Top half of the case of a table-top air pump for hand therapy. Its touch keys and display lie under one flat cover.

Origin: centre of the case in the joint plane, Z up, keys toward -Y.
- Lower half: 112 x 78 mm at the joint, corner radius 15 mm, walls 2 mm.
- Circuit board: upper face at Z = -6.2, resting on pillars at (-44, ±27) and (47, ±25). The shell must clamp it there. 2.9 mm thread-forming screws come up through the pillars and end at Z = -0.1.
- Display: 38 x 27 mm, centred at Y = 15.5, standing up to Z = 1.6.
- Cover sheet and film: 108.8 x 74.8 mm, 1.5 mm thick together, to lie flush.
- Lamps on the board light rings round the keys; the light must look even.
- Touch springs press on the shell from below and sense through it.
- Sockets at the -X end reach almost to the joint, within Y = ±17.
- 30,000 a year.

Even light from small lamps calls for a wall that scatters it, so the shell is moulded in opal polycarbonate and serves as the diffuser.

It stands only 3.3 mm above the joint. The deck is 1.8 mm thick and sunk 1.5 mm behind a 1.3 mm rim, so cover and film lie flush and their edges are protected. A thin deck also keeps fingers close to the touch springs. The display stands through a 39.2 x 28.2 mm opening, with 0.6 mm round it.

A lip 2.5 mm deep drops inside the lower half with 0.15 mm of play, and is left out at the -X end to clear the sockets.

Four posts, 6.2 mm long, reach down to the board and clamp it on the pillars. The screws go 6.1 mm into their blind holes, where about 3.4 mm of full thread holds between the 0.4 mm lead-in and the 2.3 mm point. The holes leave 1.1 mm of deck above, so nothing shows on top.

The model, in CadQuery:

```python
"""Upper shell. Opal polycarbonate, which spreads the light of the keys' lamps. The display stands through it. Z counts from the table, so the joint plane lies at SEAM, Z = 46.7."""

import cadquery as cq

UNIT_L = 112
UNIT_W = 78
UNIT_H = 50
UNIT_R = 15
WALL = 2
DRAFT = 1
RIM_H = 3.3
RIM_W = 1.3
PANEL_T = 1
MASK_T = 0.5
PLAY = 0.15
SEAM = UNIT_H - RIM_H
DECK = UNIT_H - PANEL_T - MASK_T
DIGIT_Y = 15.5
BOARD_TOP = 40.5
PILLARS = [(x, side * y) for x, y in ((-44, 27), (47, 25)) for side in (-1, 1)]
DISPLAY = (38, 27, DECK - BOARD_TOP - 0.2)  # it stands through the lid, close under the mask


def turned(*points):
    """A profile of (radius, z) turned about Z."""
    return cq.Workplane("XZ").polyline(points).close().revolve(360, (0, 0, 0), (0, 1, 0))


def rod(radius, z0, z1, end_radius=None):
    return turned((0, z0), (radius, z0), (end_radius or radius, z1), (0, z1))


def block(x0, x1, y0, y1, z0, z1):
    return cq.Workplane("XY", origin=(x0, y0, z0)).box(x1 - x0, y1 - y0, z1 - z0, centered=False)


def rounded(length, width, radius):
    return cq.Sketch().rect(length, width).vertices().fillet(radius)


def plate(sketch, z0, z1, angle=0, y=0):
    """The sketch at z0, narrowing by its draft toward z1."""
    return cq.Workplane("XY", origin=(0, y, z0)).placeSketch(sketch).extrude(z1 - z0, taper=angle)


lip = WALL + PLAY
part = plate(rounded(UNIT_L, UNIT_W, UNIT_R), SEAM, UNIT_H, DRAFT).faces(">Z").edges().chamfer(0.4)
part = part.cut(plate(rounded(UNIT_L - 2 * RIM_W, UNIT_W - 2 * RIM_W, UNIT_R - RIM_W), DECK, UNIT_H))
part = part.union(plate(rounded(UNIT_L - 2 * lip, UNIT_W - 2 * lip, UNIT_R - lip), SEAM, SEAM - 2.5, 5))  # locating lip
part = part.cut(plate(rounded(UNIT_L - 2 * lip - 2.6, UNIT_W - 2 * lip - 2.6, UNIT_R - lip - 1.3), SEAM, SEAM - 2.5))
part = part.cut(block(-UNIT_L / 2, -40, -17, 17, SEAM - 3, SEAM))
part = part.cut(plate(rounded(DISPLAY[0] + 1.2, DISPLAY[1] + 1.2, 1), SEAM, UNIT_H, y=DIGIT_Y))

pillar = rod(2.9, BOARD_TOP, SEAM, 3)
bore = turned((0, BOARD_TOP), (1.5, BOARD_TOP), (1.28, BOARD_TOP + 0.4), (1.2, SEAM + 0.7), (0, SEAM + 0.7))
for x, y in PILLARS:
    part = part.union(pillar.translate((x, y, 0))).cut(bore.translate((x, y, 0)))

result = part
```
